At the end of a welding torch's neck, this part carries 250 A from the neck to the contact tip and lets shielding gas out into the nozzle round it. From the neck's end face, the neck has an M10 × 1 thread 14 mm deep; the tip has an M6 thread 8 mm long and its shoulder belongs 22 mm ahead; the nozzle's bore is 17 mm up to 28 mm ahead; and a ceramic ring (12.1 mm bore, 16.5 mm outside, 4.9 mm long) must be held against the neck. Gas arrives round a 4 mm wire liner that ends 14 mm ahead; the place is hot and full of spatter, and 400 are made a year.

Current, gas and threads meet in one small turned piece, so free-cutting brass C360 suits it. An M10 thread, 10 mm long, pulls a 12 mm shoulder against the neck's end, where the current crosses.

The ceramic ring sits on that 12 mm land behind a 14 mm flange and nearly fills the nozzle, so spatter can't easily bridge to the neck. The nose is 11 mm across and 22 mm ahead, where the tip's shoulder bears. A 5 mm bore passes the liner and leaves 7 mm² round it for gas. One 2.5 mm cross hole, 10 mm ahead, opens on both sides and gives 9.8 mm², so it doesn't throttle the flow. At that hole about 60 mm² of brass remains, which is 4 A/mm².

If the part were round all over, no spanner could tighten it, or hold it while a tip is changed, and a loose shoulder would burn at 250 A. So the nose has two flats, 9 mm across and 8 mm long from its front end; they leave 1.5 mm of wall beside the M6 thread and about 58 mm² of brass.

CAD program (CadQuery, mm):

```python
"""Gas diffuser. z points forward along its axis, and the neck's end face is at z = 14 (NECK_NOSE)."""

import cadquery as cq

LEAD_IN = 0.5
NECK_NOSE = 14
FLATS_W, FLATS_L = 9, 8  # the spanner flats: size across them, and length from the nose's front end

# (radius, z) outline, with a chamfer on each square outside corner
DIFFUSER_PROFILE = [
    (2.5, 2 + LEAD_IN),
    (2.5 + LEAD_IN, 2),
    (5 - LEAD_IN, 2),
    (5, 2 + LEAD_IN),
    (5, NECK_NOSE - 2 - 0.21),
    (5 - 0.21, NECK_NOSE - 2),
    (4.3, NECK_NOSE - 2),
    (4.3, NECK_NOSE),
    (6 - LEAD_IN, NECK_NOSE),
    (6, NECK_NOSE + LEAD_IN),
    (6, NECK_NOSE + 5),
    (7 - 0.3, NECK_NOSE + 5),
    (7, NECK_NOSE + 5 + 0.3),
    (7, 20.5),
    (5.5, 22),
    (5.5, 36 - LEAD_IN),
    (5.5 - LEAD_IN, 36),
    (3 + LEAD_IN, 36),
    (3, 36 - LEAD_IN),
    (3, 27),
    (2.5, 26.5),
]

diffuser = cq.Workplane("XZ").polyline(DIFFUSER_PROFILE).close().revolve(360, (0, 0, 0), (0, 1, 0))

# cross hole through both walls
cross_hole = cq.Workplane("YZ", origin=(0, 0, NECK_NOSE + 10)).circle(2.5 / 2).extrude(7, both=True)
diffuser = diffuser.cut(cross_hole)

# 9 across flats
flats = (
    cq.Workplane("XY", origin=(0, 0, 36 - FLATS_L))
    .rarray(FLATS_W + 4, 1, 2, 1)
    .rect(4, 14)
    .extrude(FLATS_L + 1)
)
diffuser = diffuser.cut(flats)

result = diffuser
```
